A toothed belt runs on the outside of a robot's wrist housing, where loads and fixtures can knock it. Please design what closes it in, against oil mist and fingers.

Origin: the reducer pulley's axis, on the housing's milled joint face; x forward, y up, z outward.
- The face is a rim 12 mm wide. Outside, it follows a radius of 104 about the origin, then runs back in a straight tangent to a height of ±88 at x = -161, and ends at x = -374 with corner radii of 46.
- M5 threads: (0, ±98), (85, ±49), (-171, ±82), (-298, ±82), (-368, 0).
- Pulleys stand at x = 0 (Ø70) and x = -280 (Ø57). The second moves ±3 mm for belt tension. Their screw heads reach z = 38.

It comes off whenever the belt is checked. No working load passes through it. Quantity: 300 a year.

The shape wanted is a shallow dish with a flat rim and rounded ends. It must survive knocks and stay light at the end of a long arm. Aluminium A356, sand cast over one core, gives that from a simple pattern; 300 a year would not repay a die.

The outline repeats the housing's, so the two finish flush. An 8 mm lip carries the nine M5 screws, and the dome starts 12 mm in from the edge, which leaves their heads in the open for a straight key.

The dome stands 46 mm high with a 5 mm roof. Inside, that leaves 41 mm over screw heads that reach 38, so 3 mm stays clear. Its sides lean in by 4 mm over their height, to draw from the sand, and its top edge is rounded by 14 mm outside and 9 inside. The corner where the dome meets the lip has a 2 mm fillet, since a knock could start a crack in a sharp one. The screw heads leave 2.4 mm there, of which the fillet takes 1.8.

Only the joint face is milled, and the screw holes drilled from it.

A film of non-hardening flange sealant on the rim, round the screws, closes the joint against oil mist. Bare metal, with up to 172 mm between screws, would keep out fingers only. The film lets the cover come off for the belt, and is wiped away and renewed each time the cover is fitted.

The part in FreeCAD (millimetres):

```python
"""Belt cover."""

import math
import FreeCAD as App
import Part
from FreeCAD import Vector

STOCK = 3  # left on a casting's faces for machining
CHEEK_R, CHEEK_HALF, CHEEK_REAR, CHEEK_CORNER, CHEEK_RIM = 104, 88, -374, 46, 12
MOTOR_OPENING = (-354, -221, 58)
COVER_HEIGHT, COVER_WALL, COVER_LIP = 46, 5, 8
COVER_SCREW_CLEAR = 5.5  # M5
COVER_BLEND = 2  # where the dome meets the lip; it stays clear of the screws' heads


def polar(r, angle):
    return r * math.cos(math.radians(angle)), r * math.sin(math.radians(angle))


def cheek_outline(less=0, z=0):
    """Round about the origin, square with round corners at the rear; less: how far inside the edge."""
    r, half, rear, corner = CHEEK_R - less, CHEEK_HALF - less, CHEEK_REAR + less, CHEEK_CORNER - less
    knee = MOTOR_OPENING[1] + 60
    slope = math.degrees(math.asin(r / math.hypot(knee, half)) - math.atan2(half, -knee))
    nose, ease = polar(r, 90 + slope), corner * (1 - math.sqrt(0.5))

    def line(a, b):
        return Part.LineSegment(Vector(*a, z), Vector(*b, z)).toShape()

    def arc(a, b, c):
        return Part.Arc(Vector(*a, z), Vector(*b, z), Vector(*c, z)).toShape()

    return Part.Wire([
        arc((nose[0], -nose[1]), (r, 0), nose),
        line(nose, (knee, half)),
        line((knee, half), (rear + corner, half)),
        arc((rear + corner, half), (rear + ease, half - ease), (rear, half - corner)),
        line((rear, half - corner), (rear, corner - half)),
        arc((rear, corner - half), (rear + ease, ease - half), (rear + corner, -half)),
        line((rear + corner, -half), (knee, -half)),
        line((knee, -half), (nose[0], -nose[1])),
    ])


COVER_SPOTS = [*(polar(CHEEK_R - CHEEK_RIM / 2, a) for a in (-90, -30, 30, 90)), (CHEEK_REAR + CHEEK_RIM / 2, 0),
               *((x, s * (CHEEK_HALF - CHEEK_RIM / 2)) for x in (MOTOR_OPENING[1] + 50, CHEEK_REAR + CHEEK_CORNER + 30) for s in (1, -1))]


def dome(less, start, end, edge):
    """The cover's dome, inside its lip by less."""
    solid = Part.makeLoft([cheek_outline(less + k, z) for k, z in ((0, start), (4, end))], True, True)
    top = max(solid.Faces, key=lambda f: f.CenterOfMass.z)
    return solid.makeFillet(edge, top.Edges)


def cover_hollow():
    return dome(CHEEK_RIM + COVER_WALL, -STOCK - 1, COVER_HEIGHT - COVER_WALL, 9)


def cover_casting():
    lip = Part.makeLoft([cheek_outline(k, z) for k, z in ((0, -STOCK), (0.5, COVER_LIP))], True, True)
    cover = lip.fuse(dome(CHEEK_RIM, 1, COVER_HEIGHT, 14))
    # the lip's top face runs round the foot of the dome
    ledge = next(f for f in cover.Faces
                 if isinstance(f.Surface, Part.Plane) and abs(f.CenterOfMass.z - COVER_LIP) < 1e-3)
    outer = ledge.OuterWire
    foot = [e for w in ledge.Wires if not w.isSame(outer) for e in w.Edges]
    cover = cover.makeFillet(COVER_BLEND, foot)
    return cover.cut(cover_hollow())


# a film of non-hardening flange sealant closes the joint face round the screws, and is not drawn
length, width = CHEEK_R - CHEEK_REAR + 16, 2 * CHEEK_R + 12
joint_face = Part.makeBox(length, width, STOCK + 1,
                          Vector((CHEEK_R + CHEEK_REAR - length) / 2, -width / 2, -STOCK - 1))
screw_holes = [Part.makeCylinder(COVER_SCREW_CLEAR / 2, COVER_LIP + 2, Vector(x, y, -1)) for x, y in COVER_SPOTS]

cover = cover_casting().cut(joint_face)
for hole in screw_holes:
    cover = cover.cut(hole)

result = cover
Part.show(result)
```
